Design the shaft that takes power from a short reduction belt to the main belt of a linear axis. Along it from the main belt's mid-plane, a 14 mm bore pulley fills −13 to 12 with a 5 x 5 x 16 key centred at 0; bearings of 12 mm bore and 17.1 mm inner-ring diameter lie at −21 to −13 and 21 to 29; and a 12 mm bore pulley fills 42.5 to 70 with a 4 x 4 x 16 key centred at 52, held outside by a 1 mm circlip and inside by a loose spacer from the bearing. It turns at up to 1,333 rpm in a clean, dry body and carries 8.6 N m, 1,640 N sideways at 0 and 300 N at 59.5, at right angles to the first; 400 are made a year.

Bending under the main pulley decides the strength. The 1,640 N pull gives 1,640 x 17 x 25 / 42 = 16.6 N m there, and the overhung belt adds 4.2 N m at right angles, 17.1 in all. On a 14 mm seat with a 3 mm deep keyway (section modulus about 205 mm³) that is some 84 MPa, which C45 steel bears in rotation.

I turn the shaft 94.5 mm long. A 17 mm collar from 12 to 21 locates the main pulley on one face and the front bearing on the other. The rear bearing then seats against the pulley's own hub, so no second collar is needed and everything goes on from the ends.

The journals are ground to 12.01 mm for a light press in the bearings. Beyond the front one the shaft drops to 11.98 mm, so spacer and pulley slide on by hand. Both keyways are milled on the same side. The circlip groove is 11.5 mm across and starts at 70.

The part in CadQuery (millimetres):

```python
"""Drive shaft."""

import cadquery as cq

LEAD_IN = 0.5
SLIP = 0.02
RING_FIT = 0.01
MAIN_FACE = 21
FLANGE_T = 1.5
MAIN_HALF = MAIN_FACE / 2 + FLANGE_T
PULLEY_GAP = 1  # beside each flange
TRANSFER_Y, TRANSFER_FACE = 49, 21
CHAMBER_Y = MAIN_HALF + PULLEY_GAP
SHAFT_BEARING = (12, 28, 8, 17.1)
SHAFT_D, BEARING_W = SHAFT_BEARING[0], SHAFT_BEARING[2]
FRONT_BEARING_Y, REAR_BEARING_Y = 21, -CHAMBER_Y - BEARING_W
PULLEY_SEAT_D = 14
COLLAR_D = 17
CIRCLIP_Y = TRANSFER_Y + TRANSFER_FACE
CIRCLIP_GROOVE = 11.5
CIRCLIP_SLOT = 1.1
SHAFT_END_Y = CIRCLIP_Y + 3.5
DRIVE_KEY = (5, 16, 3, 2.3, 0.3)
DRIVEN_KEY = (4, 16, 2.5, 1.8, 0.2)
DRIVEN_KEY_Y = 52


def turned(profile):
    """A piece turned about z from its half section of (radius, z)."""
    return cq.Workplane("XZ").polyline(profile).close().revolve(360, (0, 0, 0), (0, 1, 0))


def shaft_profile(stock=0.0):
    """stock: left on the journals for grinding."""
    journal, hub, collar, tip, e = (SHAFT_D + RING_FIT) / 2 + stock, (PULLEY_SEAT_D - SLIP) / 2, COLLAR_D / 2, (SHAFT_D - SLIP) / 2, LEAD_IN
    step = FRONT_BEARING_Y + BEARING_W + 1
    return [(0, REAR_BEARING_Y), (journal - stock - e, REAR_BEARING_Y), (journal, REAR_BEARING_Y + stock + e), (journal, e - CHAMBER_Y), (hub - e, e - CHAMBER_Y), (hub, 2 * e - CHAMBER_Y),
            (hub, MAIN_HALF), (collar, MAIN_HALF), (collar, FRONT_BEARING_Y), (journal, FRONT_BEARING_Y), (journal, step), (tip, step + e),
            (tip, SHAFT_END_Y - e), (tip - e, SHAFT_END_Y), (0, SHAFT_END_Y)]


shaft = turned(shaft_profile())
shaft = shaft.cut(
    cq.Workplane("XY", origin=(0, 0, CIRCLIP_Y))
    .circle(SHAFT_D)
    .circle(CIRCLIP_GROOVE / 2)
    .extrude(CIRCLIP_SLOT)
)
for d, key, z in ((PULLEY_SEAT_D, DRIVE_KEY, 0), (SHAFT_D, DRIVEN_KEY, DRIVEN_KEY_Y)):
    shaft = shaft.cut(
        cq.Workplane("YZ", origin=(d / 2 - key[2], 0, z))
        .slot2D(key[1], key[0], 90)
        .extrude(key[2])
    )

result = shaft
```
